A reducer in a robot's wrist is open at the back. This part closes it, keeps its grease in, and carries the far end of its input shaft. Measure from the rear face of the reducer's flange, which is 189 mm across. Sixteen M8 screws on a 174 mm circle pass through this part and that flange into the housing. Behind the face the reducer has a 144 mm spigot, 11 mm long. Its case goes on from there at 136 mm across, to 21 mm from the face, and its turning body, 124 mm across, stands out 24 mm. The shaft ends in a ball bearing of 12 × 21 × 5 mm, which lies from 24.5 to 29.5 mm and must be free to slide. It turns at up to 2,340 rpm. Grease is filled and drained from this side. The part rides at the end of a long arm, so its weight counts. Yearly need: 500.

Everything here is round about one axis, and bearing and spigot must share it. Turning gives both, and 6061 aluminium keeps the arm's end light. At 500 a year no casting pattern is needed.

The 144 mm bore centres the cover on the spigot. Its floor lies at 25 mm, 1 mm clear of the turning body. The bearing's seat, 21 mm across, runs on to 30 mm, which leaves the bearing 0.5 mm to slide.

The flange is 8 mm thick. Behind it the body is 157 mm across, so that screw heads of 13 mm on the 174 mm circle clear it by 2 mm. From there it tapers to 124 mm at the back.

The floor is 11 mm thick, enough for two M8 grease threads, 40 mm either side of the middle. A third M8 in the centre is plugged too. The plugs are 6 mm long and sit flush, in thread sealant. The reducer has no O-ring on this side, so the flange goes on with liquid gasket between the bore and the screws.

CAD program (CadQuery, mm):

```python
"""J5 cover."""

import cadquery as cq

LEAD_IN = 0.5
CLEAR = 9  # clearance hole for M8

OUTSIDE = 189
SPIGOT = 144
PCD, COUNT = 174, 16
BEARING = (12, 28 - 7, 5)  # 6801: bore, outside, width

J5_COVER_FLOOR = 25
J5_COVER_END = 36

# Corners (r, z): up the outside, then back down the inside
outer = [
    (OUTSIDE / 2 - LEAD_IN, 0),
    (OUTSIDE / 2, LEAD_IN),
    (OUTSIDE / 2, 8 - LEAD_IN),
    (OUTSIDE / 2 - LEAD_IN, 8),
    (157 / 2, 8),
    (154 / 2, 24),
    (124 / 2, J5_COVER_END),
]
inner = [
    (SPIGOT / 2 + LEAD_IN, 0),
    (SPIGOT / 2, LEAD_IN),
    (SPIGOT / 2, 13),
    (141 / 2, 13),
    (139 / 2, 20),
    (128 / 2, J5_COVER_FLOOR),
    (BEARING[1] / 2 + LEAD_IN, J5_COVER_FLOOR),
    (BEARING[1] / 2, J5_COVER_FLOOR + LEAD_IN),
    (BEARING[1] / 2, J5_COVER_FLOOR + BEARING[2]),
    (8 / 2, J5_COVER_FLOOR + BEARING[2]),  # M8 through the middle
    (8 / 2, J5_COVER_END),
]

cover = (
    cq.Workplane("XZ")
    .polyline(outer + inner[::-1])
    .close()
    .revolve(360, (0, 0, 0), (0, 1, 0))
)

top = cq.Workplane("XY", origin=(0, 0, J5_COVER_END))

result = (
    cover
    # the bolt circle straddles the x axis
    .copyWorkplane(top)
    .polarArray(PCD / 2, 180 / COUNT, 360, COUNT)
    .hole(CLEAR)
    # two tapped M8 holes through the end wall
    .copyWorkplane(top)
    .pushPoints([(-40, 0), (40, 0)])
    .hole(8)
)
```
